The closing lever of a submersible fuse canister turns on two of these pins, one fixed in each 3 mm stainless side plate through a 14.2 mm hole. Measured outward from the plate's outer face, the lever's arm runs from 1.7 to 5.7 mm on a bronze bush 8 mm across, which an M5 screw clamps to the pin and which must not shift sideways under the arm's 1,112 N; inward, rubber begins 5.8 mm from the same face. The vault floods, and 3,000 pins are needed a year.

The pin has to be welded to stainless plate, so it is turned from 304 bar. Its spigot is 14 mm across and 4.5 mm long. It stands 1.5 mm out of the plate's inner face, enough for a weld bead, and stays 1.3 mm off the rubber.

Outside, a collar 20 mm across and 1.7 mm thick spaces the arm and gives it a flat face to run on. A recess in it, 8.1 mm across and 1.5 mm deep, locates the bush, so the side load doesn't rest on the screw alone.

The M5 thread goes right through and has 4.7 mm of length. It is tapped after welding, because the heat would distort it. The arm's load acts 3.7 mm from the plate: 1,112 × 3.7 / 265 = 16 MPa in the spigot. Its diameter is set by the thread and the weld round it, not by the load.

CAD program (CadQuery, mm):

```python
"""Pivot pin."""

import cadquery as cq

thick = 3
spigot_r = 7
weld_tail = 1.5
pivot_collar_r = 10
pivot_collar_t = 1.7
bush_seat = 1.5
bush_seat_r = 4.05
m5 = 5


def turned(profile):
    """A profile of (length, radius), revolved about the x axis."""
    return cq.Workplane("XY").polyline(profile).close().revolve(360, (0, 0, 0), (1, 0, 0))


pivot_outside = [(-thick - weld_tail, spigot_r), (0, spigot_r), (0, pivot_collar_r), (pivot_collar_t, pivot_collar_r)]
pivot_floor = pivot_collar_t - bush_seat

recess = [(pivot_collar_t, bush_seat_r), (pivot_floor, bush_seat_r), (pivot_floor, m5 / 2)]

result = turned([(pivot_outside[0][0], m5 / 2), *pivot_outside, *recess])  # tapped through
```
